It supports the rear hinge bearing and the gearmotor of a tipping tray, and must lead their torque into both side rails of a thin chassis. Datum: hinge axis, support's rear face; x left, y to the tail, z up.

- Bearing housing, front face: 25 mm spigot; three M3 on a 39 mm circle, first at +x.
- Gearbox, front face: 25 mm pilot at (43.5, −29.4), 52.5 from the hinge; four M4 on 35, at 45°.
- Chassis, z −64.5: M5 from below at x 55, y −18.
- Rails, tops at z −52.5: right, M4 from below at x −16, y −18; left, M4 from above at x 216, y 14.
- Stop rod: M4 at (0, −31).
- Gear cover, behind: M3 at (48, 21), (3, −52).
- Drip gutter, in front: 2.9 mm screws at (−12, −36), (61, 7).
- Tilt torque: 20 Nm peak. Bearing: 700 N.
- Ceiling z 44; 3,000 yearly.

Gear centres are the tightest demand, so hinge bearing and gearbox sit in one flat sheet, where both 25 mm seats can be reamed in one setting. It is 3 mm 5052-H32, laser-cut and bent.

On the right it stands on a 30 mm wide foot and a 15 mm lug, both bent toward the nose. To reach the left rail the same sheet runs on as a cross member 22 mm deep, ending in a third lug that points to the tail. The thin chassis then need not carry the tilting torque across.

If the cross member took all of the peak, the left screw would see 20 Nm / 0.232 m = 86 N. The weakest section lies near the root, 135 mm away, and is 19.7 mm deep: 11.6 Nm on 3 × 19.7² / 6 = 194 mm³, or 60 MPa. A 16 mm radius eases the corner there.

Nuts for the housing, the gear cover and the two right-hand tabs are pressed in. The left lug has a plain 4.5 mm hole, as its screw comes from above.

The part in build123d (millimetres):

```python
"""Rear cheek. It carries the gearbox, the gear cover and the gutter, and leads the tray's moment across to both rails.
Here the hinge axis lies at x -100, z 85, and the rear face at y -52; the axes point as in the brief."""

import math
from build123d import *

def polar(r, angle, about=(0, 0)):
    return (about[0] + r * math.cos(math.radians(angle)), about[1] + r * math.sin(math.radians(angle)))


HINGE_X = -100
HINGE_Z = 85
WHEEL_BAY_X = 120.5
CHASSIS_Z = 18
CHASSIS_T = 2.5
DECK_Z = CHASSIS_Z + CHASSIS_T
PILOT_D = 25
FLANGE_PCD = 35
FLANGE_HOLES = [polar(FLANGE_PCD / 2, 45 + 90 * k) for k in range(4)]
GEARBOX_X = 112
BRACKET_T = 8
RAIL_H = 12
RAIL_X, RAIL_Z = GEARBOX_X + BRACKET_T / 2, DECK_Z + RAIL_H
MODULE = 1.5
PINION_TEETH = 17
SECTOR_TEETH = 53
CENTRES, MESH_ANGLE = MODULE * (PINION_TEETH + SECTOR_TEETH) / 2, -34
HINGE = (HINGE_X, HINGE_Z)
TILT_MOTOR = polar(CENTRES, MESH_ANGLE, HINGE)
FRAME_T, FRAME_FRONT, FRAME_REAR, FRAME_X0, FRAME_X1, FRAME_TOP = 3, -128, -52, -123, -30, 124
FRAME_FOOT, FOOT_W, LUG_W, RELIEF_W = 26, 30, 15, 4
BEAM_Z0, BEAM_Z1, BEAM_END_Z, BEAM_LUG, BEAM_ROOT_R = 22, 44, 54, 24, 16
FRAME_SCREW_YS = (FRAME_FRONT + 18, FRAME_REAR - 18)
FRAME_SCREWS, LUG_SCREWS = ([(x, y) for y in FRAME_SCREW_YS] for x in (FRAME_X1 - FOOT_W / 2, -RAIL_X))
BEAM_SCREW = (RAIL_X, FRAME_REAR + 14)
HOUSING_HOLES = [polar(19.5, 120 * k) for k in range(3)]
STOP_DROP = 31
STOP_ROD = (HINGE_X, HINGE_Z - STOP_DROP)
COVER_SCREWS = [(-52, 106), (-97, 33)]
GUTTER_LEDGE_Z = 92
SUMP_RIM_Z = 49
GUTTER_SCREWS = [(-112, SUMP_RIM_Z), (-39, GUTTER_LEDGE_Z)]
CLEAR = {3: 3.4, 4: 4.5, 5: 5.5, 6: 6.6}  # ISO 273, medium


def across(y):
    """The plane at y whose sketch axes are x and z; it extrudes toward the nose."""
    return Plane.XZ.offset(-y)


def outline(corners):
    """A face through corners (u, v) or (u, v, radius)."""
    turning = sum(a[0] * b[1] - a[1] * b[0] for a, b in zip(corners, [*corners[1:], corners[0]]))
    with BuildSketch(mode=Mode.PRIVATE) as sketch:
        Polygon(*[c[:2] for c in corners][::1 if turning > 0 else -1], align=None)
        for u, v, radius in (c for c in corners if len(c) == 3):
            fillet(sketch.vertices().sort_by_distance((u, v, 0))[0], radius)
    return sketch.sketch.face()


def bent(line, t):
    """Section of a sheet along a centre line with square corners; the inside radius is one thickness."""
    ways = [(Vector(b) - Vector(a)).normalized() for a, b in zip(line, line[1:])]
    lefts = [Vector(-w.Y, w.X) * t / 2 for w in ways]
    sides = []
    for side in (1, -1):
        corners = [tuple(Vector(line[0]) + lefts[0] * side)[:2]]
        for k, point in enumerate(line[1:-1]):
            inside = ways[k].cross(ways[k + 1]).Z * side > 0
            corners.append((*tuple(Vector(point) + (lefts[k] + lefts[k + 1]) * side)[:2], t if inside else 2 * t))
        sides.append([*corners, tuple(Vector(line[-1]) + lefts[-1] * side)[:2]])
    return outline(sides[0] + sides[1][::-1])


CLINCH = {3: (4.2, 6.3, 1.5), 4: (5.4, 7.9, 2), 5: (6.4, 8.7, 2)}  # self-clinching nuts: hole, body, height
FOOT_ROOT_Z, LUG_ROOT_Z = (z + 2 * FRAME_T + 1 for z in (DECK_Z, RAIL_Z))


def cheek_foot(x0, width, middle_y, root_z, reach):
    """A tab that leaves an upright sheet downward at root_z and is bent level; reach counts along y from the sheet's far face."""
    t = FRAME_T
    level_z, tip_y = root_z - 1 - 1.5 * t, middle_y + reach - math.copysign(t / 2, reach)
    foot = Solid.extrude(Plane.YZ.offset(x0) * bent([(middle_y, root_z), (middle_y, level_z), (tip_y, level_z)], t), (width, 0, 0))
    return foot.fillet(3, [e for e in foot.edges().filter_by(Axis.Z) if abs(e.center().Y - tip_y) < 0.01])


def cheek(face_y, inward, holes, inner_edge, lugs=()):
    """An upright with a foot and a lug on the right; inward: their way along y, -1 toward the nose; inner_edge: its corners on the left, rising; holes: diameter and places, beside those for the bearing housing and the stop rod."""
    t, relief_x = FRAME_T, FRAME_X0 + LUG_W + RELIEF_W
    middle = face_y + inward * t / 2
    shape = outline([(FRAME_X0, LUG_ROOT_Z), (relief_x, LUG_ROOT_Z, 3), (relief_x, FOOT_ROOT_Z, 2), *inner_edge, (FRAME_X1, FRAME_TOP - 12, 6), (HINGE_X + 10, FRAME_TOP, 10), (FRAME_X0, FRAME_TOP, 12)])
    shared = [(PILOT_D, [HINGE]), (CLINCH[3][0], [(HINGE_X + x, HINGE_Z + z) for x, z in HOUSING_HOLES]), (CLEAR[4], [STOP_ROD])]
    with BuildPart() as angle:
        with BuildSketch(across(middle)):
            add(shape)
            for d, places in shared + holes:
                with Locations(*places):
                    Circle(d / 2, mode=Mode.SUBTRACT)
        extrude(amount=t / 2, both=True)
        add([cheek_foot(FRAME_X0, LUG_W, middle, LUG_ROOT_Z, inward * FRAME_FOOT), cheek_foot(FRAME_X1 - FOOT_W, FOOT_W, middle, FOOT_ROOT_Z, inward * FRAME_FOOT), *lugs])
        for d, places, seat in ((5, FRAME_SCREWS, DECK_Z), (4, LUG_SCREWS, RAIL_Z)):
            with Locations(*[(x, y, seat) for x, y in places]):
                Hole(CLINCH[d][0] / 2, t)
    return angle.part


end = WHEEL_BAY_X
relief_x = end - LUG_W - RELIEF_W
beam = [(FRAME_X1 + RELIEF_W, FOOT_ROOT_Z, 10), (FRAME_X1 + 20, BEAM_Z0, 10), (relief_x, BEAM_Z0, 10), (relief_x, LUG_ROOT_Z, 3), (end, LUG_ROOT_Z),
        (end, BEAM_END_Z, 6), (relief_x - 10, BEAM_END_Z, 10), (relief_x - 35, BEAM_Z1, 10), (FRAME_X1, BEAM_Z1, BEAM_ROOT_R)]
lug = cheek_foot(end - LUG_W, LUG_W, FRAME_REAR - FRAME_T / 2, LUG_ROOT_Z, BEAM_LUG) - Pos(*BEAM_SCREW, RAIL_Z) * Solid.make_cylinder(CLEAR[4] / 2, FRAME_T)
holes = [(PILOT_D, [TILT_MOTOR]), (CLEAR[4], [(TILT_MOTOR[0] + x, TILT_MOTOR[1] + z) for x, z in FLANGE_HOLES]), (CLINCH[3][0], COVER_SCREWS), (CLEAR[3], GUTTER_SCREWS)]

result = cheek(FRAME_REAR, -1, holes, beam, [lug])
```
